This cover closes the front of a robot's electronics cabinet, which is 420 mm wide outside with 35 mm corner radii, and runs back 56.5 mm on both sides to meet the side panels; it stands 349 mm high, with a lid lapping its top 14 mm. Heights from its foot and offsets from the centre line, positive to the robot's left, place a 22 mm stop button at 195 and -55, a 22 mm start button at 80 and 82, a 32 mm isolator at 195 and 55, a 32 mm charging socket at 80 and -80, and two M12 lifting eyes at 318 and ±158 that screw into frame bosses behind. M4 screws hold each side to a gasketed post, 8.5 mm from the rear edge at heights of 60 and 271; the robot is hosed down daily, and 200 covers are needed a year.

Hosing argues against joints at the front, so one sheet wraps the whole end and its only upright seams lie over the gasketed posts.

It is 2 mm 5052-H32 aluminium, which resists wet weather and forms well. The blank is about 500 x 349 mm and weighs under 1 kg; in steel it would be near 2.7 kg.

All openings are laser-cut in the flat. The two corners are then rolled to 35 mm outside, to match the lid. The holes lie on flat metal, clear of the bends, so they stay round.

The button and switch holes are 22.4 and 32.4 mm, a slip fit for the threaded stems. The eyes pass through 13 mm holes and clamp the sheet against the bosses, so the lifting load goes into the frame and not through the skin. Four 4.5 mm holes take the side screws.

The part in CadQuery (millimetres):

```python
"""Front skin, drawn in its place on the robot: x is forward, y to the robot's left, z up from the ground. Its foot lies at z = 440."""

import cadquery as cq

SIDES = (-1, 1)  # right, left
CLEAR = {3: 3.4, 4: 4.5, 5: 5.5, 6: 6.6, 8: 9, 10: 11, 12: 13}
BODY_FRONT = 455
BODY_Y = 210
BODY_R = 35
SKIN_T, SKIN_Z, SKIN_TOP = 2, 440, 789
SEAM_X = (-121, 398)
SEAM_GAP = 1
CROSS_Z = 758
PANEL_SCREW_IN = 9
SKIN_SCREW_Z = (500, 711)
EYE_Y = 158
BUTTON_D = 22
ISOLATOR_D = 32
STOP_AT, ISOLATOR_AT, START_AT, CHARGE_AT = (-55, 635), (55, 635), (82, 520), (-80, 520)  # y, z on the front face


def rounded_block(front, half_width, radius):
    """A block from the seam to the front, with its two upright front edges rounded."""
    edge = SEAM_X[1] + SEAM_GAP / 2
    return (
        cq.Workplane("XY", origin=(edge, 0, SKIN_Z))
        .box(front - edge, 2 * half_width, SKIN_TOP - SKIN_Z, centered=(False, True, False))
        .edges("|Z and >X")
        .fillet(radius)
    )


def make_front_skin():
    """Wraps the front end of the cabinet from seam to seam."""
    skin = rounded_block(BODY_FRONT, BODY_Y, BODY_R).cut(
        rounded_block(BODY_FRONT - SKIN_T, BODY_Y - SKIN_T, BODY_R - SKIN_T)
    )
    right = cq.Workplane("XZ", origin=(0, -BODY_Y, 0))
    front = cq.Workplane("YZ", origin=(BODY_FRONT, 0, 0))
    return (
        skin.copyWorkplane(right)
        .pushPoints([(SEAM_X[1] + PANEL_SCREW_IN, z) for z in SKIN_SCREW_Z])
        .hole(CLEAR[4], 2 * BODY_Y)
        .copyWorkplane(front)
        .pushPoints([(s * EYE_Y, CROSS_Z) for s in SIDES])
        .hole(CLEAR[12], SKIN_T)
        .copyWorkplane(front)
        .pushPoints([STOP_AT, START_AT])
        .hole(BUTTON_D + 0.4, SKIN_T)  # IEC 60947-5-1, 22 mm
        .copyWorkplane(front)
        .pushPoints([ISOLATOR_AT, CHARGE_AT])
        .hole(ISOLATOR_D + 0.4, SKIN_T)
    )


result = make_front_skin()
```
